We need the lowest plate of a small quadcopter's frame. It presses four arm roots, each 5 mm thick, and a central key of the same thickness up against the main plate.

Positions are from the craft's centre. Eight M3 screws come up from below with their heads on this plate: four at (±23.2, ±24.3) mm through the arms alone, four at (±15.25, ±15.25) mm through the arm roots and on into the electronics. The arms leave toward motors at (±90, ±71) mm. Each motor pulls up with 16 N, 81.5 mm beyond the outer screw of its arm; the inner screw is 11.7 mm further in.

The speed controller above is cooled through a 22 mm square window in the main plate, and that air has to get past this part too. Outdoor use with grit and hard landings. 300 a year.

The thrust on an arm tries to lever its root down. Taken between the two screws, that is 16 × 81.5 / 11.7 = 111 N at the inner one. The force passes from the arm into a screw head directly below it, so the plate hardly bends and 2.5 mm of phenolic laminate is enough.

It is a flat part with through holes only, so it is routed from sheet. Four lobes reach out along the arms and leave at least 3 mm of laminate outside each outer hole. Between the lobes the edge is drawn in to save mass. The middle has the same 22 mm square window as the plate above, with 4 mm corners that a small cutter can follow; about 6 mm of laminate remains between it and each inner screw hole. The holes are 3.2 mm for M3.

CAD program (CadQuery, mm):

```python
"""Clamp plate."""

import math
import cadquery as cq

MOTOR_X, MOTOR_Y, ARM_ANGLE = 90, 71, 35
M3_CLEAR = 3.2
CLAMP_T = 2.5
STACK = 30.5  # standard flight stack, M3
ARM_BOLT = 81.5
BOLT_X = MOTOR_X - ARM_BOLT * math.cos(math.radians(ARM_ANGLE))
BOLT_Y = MOTOR_Y - ARM_BOLT * math.sin(math.radians(ARM_ANGLE))
CLAMP_HALF = [(9, -19.5, 8), (25, -31.5, 5), (31, -24, 4), (17.5, -9, 18), (17.5, 9, 18), (31, 24, 4), (25, 31.5, 5), (9, 19.5, 8)]
STACK_WINDOW = (22, 22, 4)  # through both lower plates: cooling air for the speed controller


def outline(corners, thickness):
    """The plate inside corners (x, y, radius)."""
    body = cq.Workplane("XY").polyline([c[:2] for c in corners]).close().extrude(thickness)
    for x, y, r in corners:
        body = body.edges(cq.selectors.NearestToPointSelector((x, y, thickness / 2))).fillet(r)
    return body


def flipped(corners):
    return [(-x, y, r) for x, y, r in reversed(corners) if x]


def whole(half):
    """A half outline and its mirror image across the y axis."""
    return half + flipped(half)


def pair(x, y):
    return [(x, y), (-x, y)]


def square(side, y=0):
    return pair(side / 2, y - side / 2) + pair(side / 2, y + side / 2)


ARM_SCREWS = pair(BOLT_X, -BOLT_Y) + pair(BOLT_X, BOLT_Y)
STACK_SCREWS = square(STACK)

width, height, radius = STACK_WINDOW
window = cq.Workplane("XY").rect(width, height).extrude(CLAMP_T).edges("|Z").fillet(radius)

plate = (
    outline(whole(CLAMP_HALF), CLAMP_T)
    .cut(window)
    .faces(">Z")
    .workplane(origin=(0, 0, 0))
    .pushPoints(ARM_SCREWS + STACK_SCREWS)
    .hole(M3_CLEAR)
)

result = plate
```
